Design the moving jaw that folds a row of belt hooks and presses them flat.

Sizes are from its hinge axis, with the jaw closed.
- 6 mm hinge pins run in slots of two fixed plates, whose outer faces are 165 mm apart. The slots let the pins rise 8 mm, to suit the belt. Ahead of the comb the plates' tops lie 3.5 mm below the axis. The jaw turns up by 55°.
- The lower jaw's face lies 2.5 mm below the axis. The belt is up to 152 mm wide and must not be nicked.
- A hook comb stands from 13 mm ahead of the axis backwards, up to 5.5 mm above it.
- A 2.7 mm pin sticks out past both plates, 9.5 mm ahead and 0.9 mm below.
- Two flat noses, 35 mm wide and centred 55.5 mm either side of the middle, press down 24 mm ahead and 17 mm above, sliding as the jaw turns.
- A spring with 1.2 mm wire hooks on at the middle of the front and pulls up.
- Load: 16.6 kN in all.
- 2,000 a year.

The noses press near the ends while the hooks push back along the whole row, so the jaw is a beam. At the middle it carries 8.3 kN × (55.5 − 38) mm = 145 Nm. The bar is 17 mm high and 28 mm deep, which gives about 200 MPa and a bow of about 0.2 mm from the middle to the ends. That calls for alloy steel, 42CrMo4. It is investment-cast because bar, cheeks and spring eye form one awkward shape. The face is then induction-hardened and ground.

The top is a ridge of 10 mm radius, so the noses can slide over it as the jaw turns. The front edge has a 3 mm radius to spare the belt. The heel ends 1 mm ahead of the comb.

Cheeks 7.2 mm thick reach back outside the plates, arching over the hook pin. Their bores are reamed to 5.98 mm to grip the hinge pins. The 3 mm spring eye is cored.

CAD program (CadQuery, mm):

```python
"""Upper jaw."""

import math
import cadquery as cq

TIGHT = 0.02  # dowel holes are reamed so much under size
BASE_W = 170
COMB_FRONT = 81
JAW_W = 155
HINGE_X = 94
HINGE_D = 6
HINGE_R = 6.5
GUIDE_T = 5
JAW_SIDE, JAW_INSIDE = 90, JAW_W / 2 + GUIDE_T + 0.3  # x of the upper jaw's cheeks
JAW_LIP, LIP_R, JAW_HEEL, JAW_PEAK = -42, 3, COMB_FRONT - HINGE_X - 1, (-35, 14)  # from the hinge
RIDGE, RIDGE_R, JAW_EYE, JAW_EYE_D = (-24, 7), 10, (-44, 8), 3  # the noses press on the ridge, over the hooks' legs


def polar(radius, angle):
    return cq.Vector(radius * math.cos(angle), radius * math.sin(angle))


def bearing(v):
    return math.atan2(v.y, v.x)


def acos(value):
    return math.acos(round(value, 12))


def band(x, *circles):
    """The outline drawn anticlockwise round circles (x, y, radius); a negative radius is a hollow, 0 a corner."""
    runs = []
    for (*a, ra), (*b, rb) in zip(circles, circles[1:] + circles[:1]):
        step = cq.Vector(*b) - cq.Vector(*a)
        out = polar(1, bearing(step) - acos((ra - rb) / step.Length))
        runs.append((cq.Vector(*a) + out * ra, cq.Vector(*b) + out * rb))
    start = runs[0][0]
    outline = cq.Workplane("YZ", origin=(x, 0, 0)).moveTo(start.x, start.y)
    for (_, b), (c, _) in zip(runs, runs[1:] + runs[:1]):
        outline = outline.lineTo(b.x, b.y)
        if (c - b).Length > 1e-6:
            outline = outline.tangentArcPoint((c.x, c.y), relative=False)
    return outline.close()


def jaw_eye():
    """The cored hole for the jaw spring's hook, in line past the cheek."""
    return cq.Workplane("YZ", origin=(-5, 0, 0)).center(*JAW_EYE).circle(JAW_EYE_D / 2).extrude(BASE_W)


def upper_jaw_casting():
    """About its hinge, face down; the cheeks arch over the hook pin."""
    jaw = band(
        0, (JAW_LIP + LIP_R, LIP_R, LIP_R), (JAW_HEEL, 0, 0), (*RIDGE, RIDGE_R)
    ).extrude(JAW_SIDE, both=True)
    for x in (JAW_INSIDE, -JAW_SIDE):
        cheek = band(
            x,
            (JAW_LIP, LIP_R, 0),
            (-HINGE_R - 1.5, LIP_R - 1.5, -1.5),
            (0, 0, HINGE_R),
            (*JAW_PEAK, JAW_PEAK[0] - JAW_LIP),
        )
        jaw = jaw.union(cheek.extrude(JAW_SIDE - JAW_INSIDE))
    lug = band(0, (JAW_EYE[0] - 3.2, LIP_R, 0), (RIDGE[0], LIP_R, 0), (*JAW_EYE, 3.2))
    return jaw.union(lug.extrude(1.5, both=True)).cut(jaw_eye())


hinge_hole = cq.Workplane("YZ").circle((HINGE_D - TIGHT) / 2).extrude(BASE_W, both=True)

result = upper_jaw_casting().cut(hinge_hole)
```
